A two-wheeled building-block scooter has to stand on a level desk with no prop. Design its wheel; we need 200,000 a year.

The whole model weighs about 41 g. Its centre of mass is 10.8 mm above the axle and 0.85 mm behind it. Drag in the bearings keeps the body from swinging on the wheels, but the wheels must still roll when pushed.

From the bearing's outer face:
- A cross-shaped shaft, 4.8 mm across with 1.8 mm arms, runs from 0.2 to 8.0 mm. The wheel presses on it by hand and is held by grip alone.
- The scooter's width limit is at 14 mm.

From the axle: the chassis reaches 3.9 mm down and wants 12 mm of air below it. The fender's top is 24.7 mm up, and the wheel should stay lower. Customers will also want to fix system pins and cross axles to the wheel, 8.0 mm from its centre.

With the mass above the axle, a smooth wheel would roll until the model fell. Teeth give it a foot. At 37.6 mm across with 36 teeth, the two lowest touch 18.8 x sin 5° - 0.25 = 1.4 mm either side of the axle. The mass lies 0.85 mm back, so about 1° of tilt is left: little, but with 48 teeth the foot would shrink to 1.0 mm. Rolling over the teeth lifts the model by only 0.05 mm.

The radius leaves 14.9 mm below the chassis. The wheel is 7.8 mm wide, as long as the shaft, and its cross hole has 1.78 mm slots that grip the 1.8 mm arms. Two more cross holes and two pin holes sit 8 mm out, in bosses of full width.

It is ABS, injection moulded and parted across the teeth, which are bevelled toward both faces. A gate on the hub fills the rim evenly through four spokes and four stays, with open windows between.

CAD program (build123d, mm):

```python
"""Wheel. The axle lies along z; the origin is the wheel's middle, 4.1 mm out from the bearing's outer face."""

from math import radians, sin, sqrt
from build123d import *

PITCH = 8.0
PLAY = 0.2  # a piece is this much shorter than the modules that it fills
MODULE = PITCH - PLAY
CROSS_GRIP = 0.02  # on an axle's flanks, in a closed hole: 17 to 20 N, and 7 MPa in the wall
DRAFT = 0.6
BEAM_W = 7.4
HOLE_D = 4.9
CBORE_D, CBORE_DEPTH = 6.2, 0.8  # leaves a low rim of 0.45 in a round boss, the wheel's thinnest wall
RIM = 0.9  # wall of the small cored features
POCKET_DEPTH = 3.0
AXLE_D = 4.8
AXLE_ARM = 1.8
AXLE_FILLET = 0.3
CROSS_HOLE_D = 5.0  # clears the arms' tips
TEETH, WHEEL_D = 36, 37.6
TOOTH_DEPTH, TOOTH_TIP, TOOTH_FLANK, TOOTH_BASE = 2.6, 0.5, 1.5, 2.1  # depth, and widths at tip, half depth and base
TOOTH_RUN = ((1.5, WHEEL_D / 2), (1.8, 18.5), (3.1, 18.1), (MODULE / 2, 17.2))  # the tip's radius at each distance from the mid-plane
ROOT_R, FACE_R, RIM_R = 16.5, 15.4, 14.6
HUB_W, HUB_POCKET_L, HUB_POCKET_W = 7.2, 6.2, 1.0
BOSS_D = 7.2  # round bosses
BOSS_W, BOSS_R, SHOULDER_R = 3.8, 1.4, 2.4  # cross-shaped bosses
SPOKE_W, SPOKE_T = 1.3, 2.0  # on the diagonals
STAY_W, STAY_T = 1.2, 4.0  # from each boss to the rim
SIDES = (-1, 1)


def cross(plane, across, arm):
    """The section of a cross axle or hole, with every corner rounded."""
    with BuildSketch(plane) as section:
        Rectangle(2 * across, arm)
        Rectangle(arm, 2 * across)
        Circle(across / 2, mode=Mode.INTERSECT)
        fillet(section.vertices().filter_by(lambda v: min(abs(v.X), abs(v.Y)) > arm / 4), AXLE_FILLET)
    return section.sketch


def cross_core(grip=CROSS_GRIP):
    """The room of the system's cross hole along z: it grips the flanks in the middle, and eases toward each mouth as a lead-in."""
    with BuildPart() as core:
        for height in (-PITCH / 2, 0, PITCH / 2):
            ease = 2 * abs(height) * sin(radians(DRAFT))
            add(cross(Plane.XY.offset(height), CROSS_HOLE_D + ease, AXLE_ARM - grip + ease))
        loft(ruled=True)
    return core.part


def pin_core():
    """The room of the system's pin hole along z: narrowest in the middle, with a counterbore at each end."""
    with BuildPart() as core:
        with BuildSketch():
            Circle(HOLE_D / 2)
        extrude(amount=MODULE / 2, both=True, taper=-DRAFT)
        for side in SIDES:
            with BuildSketch(Plane.XY.offset(side * (MODULE / 2 - CBORE_DEPTH))):
                Circle(CBORE_D / 2)
            extrude(amount=side * 2 * CBORE_DEPTH, taper=-DRAFT)
    return core.part


def tooth():
    """One tooth on +x: straight in the middle and bevelled toward both faces."""
    with BuildPart() as one:
        for height, tip in [(-z, r) for z, r in TOOTH_RUN[::-1]] + list(TOOTH_RUN):
            flank = [(tip, TOOTH_TIP / 2), (tip - TOOTH_DEPTH / 2, TOOTH_FLANK / 2), (tip - TOOTH_DEPTH, TOOTH_BASE / 2)]
            other = [(x, -y) for x, y in flank]
            with BuildSketch(Plane.XY.offset(height)):
                with BuildLine():
                    ThreePointArc(*flank)
                    Line(flank[-1], other[-1])
                    ThreePointArc(*other[::-1])
                    Line(other[0], flank[0])
                make_face()
        loft(ruled=True)
    return one.part


half, straight = MODULE / 2, TOOTH_RUN[0][0]
round_holes = [(side * PITCH, 0) for side in SIDES]
cross_holes = [(0, side * PITCH) for side in SIDES]
sleeve = HUB_W / 2 - RIM - HUB_POCKET_W
with BuildPart() as wheel:
    # Toothed rim
    with BuildSketch(Plane.XZ):
        Polygon((0, -half), (FACE_R, -half), (ROOT_R, -straight), (ROOT_R, straight), (FACE_R, half), (0, half), align=None)
    revolve(axis=Axis.Z)
    with PolarLocations(0, TEETH):
        add(tooth())
    with BuildSketch():
        Circle(RIM_R)
    extrude(amount=half, both=True, taper=-DRAFT, mode=Mode.SUBTRACT)
    # Hub, with two round and two cross-shaped bosses
    for long, wide, corner in (
        (HUB_W, 2 * (PITCH + AXLE_D / 2), SHOULDER_R),
        (2 * PITCH, HUB_W, SHOULDER_R),
        (BOSS_W, 2 * PITCH + BEAM_W, BOSS_R),
    ):
        with BuildSketch():
            RectangleRounded(long, wide, corner)
        extrude(amount=half, both=True, taper=DRAFT)
    with BuildSketch():
        with Locations(*round_holes):
            Circle(BOSS_D / 2)
    extrude(amount=half, both=True, taper=DRAFT)
    for side in SIDES:
        with BuildSketch(Plane.XY.offset(side * half)) as pockets:
            Rectangle(HUB_W - 2 * RIM, 2 * HUB_POCKET_L)
            Rectangle(PITCH + RIM, HUB_W - 2 * RIM)
            Rectangle(2 * sleeve, 2 * PITCH, mode=Mode.SUBTRACT)
            Rectangle(2 * PITCH, 2 * sleeve, mode=Mode.SUBTRACT)
        extrude(amount=-side * POCKET_DEPTH, mode=Mode.SUBTRACT)
    # Spokes and stays, set back from the faces
    for start, wide, thick, angle in ((HUB_W / sqrt(2) - RIM, SPOKE_W, SPOKE_T, 45), (PITCH + CBORE_D / 2, STAY_W, STAY_T, 0)):
        with PolarLocations(start, 4, angle):
            Box(FACE_R - start, wide, thick, align=(Align.MIN, Align.CENTER, Align.CENTER))
    with Locations(*round_holes):
        add(pin_core(), mode=Mode.SUBTRACT)
    with Locations((0, 0), *cross_holes):
        add(cross_core(), mode=Mode.SUBTRACT)

result = wheel.part
```
